Two 30 × 55 × 17 mm taper roller bearings carry a vehicle wheel's shaft, back to back. Their outer rings press against a fixed rib in the housing, 3 mm wide with a 49 mm bore. Your piece sits inside that rib, between the inner rings, and turns with the 30 mm shaft.

One nut clamps both inner rings and your piece with about 30 kN. With the nut tight, the bearings must have neither play nor excess preload, although bearing and ring widths vary by a tenth or two and the rib by hundredths. The inner rings' facing ends are about 35.5 mm across, with the roller cages just outside 39 mm. Grease surrounds it all. Quantity: 200 a year.

What matters here is the length. The rib's own 3 mm would be too short to start from, since facing only shortens the spacer. A bearing may be 0.2 mm over its width and its inner ring 0.12 mm under, so a pair may need 3 + 2 × (0.2 + 0.12) = 3.64 mm. A spacer 0.64 mm short would send the nut's force through the rollers. The length is therefore 4 mm, which is 0.36 mm over that longest need; each spacer is then faced to suit its own pair of bearings, and its edges are broken again. The nut can be fully tightened, and the spacer, not the fitter's feel, sets the play.

The rest is a plain ring turned from C45. The bore is 30.2 mm, so it slides over the shaft without locating on it. The outside is 38 mm, which covers the inner rings' ends, stays inside the cages and clears the rib by 5.5 mm all round.

After the 0.3 mm chamfers, about 245 mm² touches each ring. The clamp gives 30,000 / 245 = 122 MPa, which C45 bears without hardening, so the ring can still be faced on a lathe.

CAD program (FreeCAD, mm):

```python
"""Cone spacer. Faced to suit its pair of bearings, so that the hub's nut clamps them free of play."""

import FreeCAD as App
import Part
from FreeCAD import Vector

WHEEL_BEARING = dict(bore=30, od=55, wide=17, cup=13, roller=5.9, count=19, angle=15.996, lean=14.064, apex=-76.837, reach=87.448)  # 32006
WHEEL_RIB = 3
CONE_SHOULDER = 38
FACING = 1  # to be faced off in part: a pair of bearings may need up to 0.64 more than the rib's width


def circles(piece, *rims):
    """The edges round the axis that are given by diameter and height."""
    round_edges = [e for e in piece.Edges if isinstance(e.Curve, Part.Circle)]
    centred = [e for e in round_edges if abs(e.Curve.Center.x) < 0.01 and abs(e.Curve.Center.y) < 0.01]
    return [e for e in centred if any(abs(2 * e.Curve.Radius - d) < 0.005 and abs(e.Curve.Center.z - z) < 0.005 for d, z in rims)]


def break_edges(piece, size, *rims):
    return piece.makeChamfer(size, circles(piece, *rims))


outside = CONE_SHOULDER
bore = WHEEL_BEARING["bore"] + 0.2
length = WHEEL_RIB + FACING

ring = Part.makeCylinder(outside / 2, length).cut(Part.makeCylinder(bore / 2, length))
ring = break_edges(ring, 0.3, (outside, 0), (outside, length), (bore, 0), (bore, length))

result = ring
Part.show(result)
```
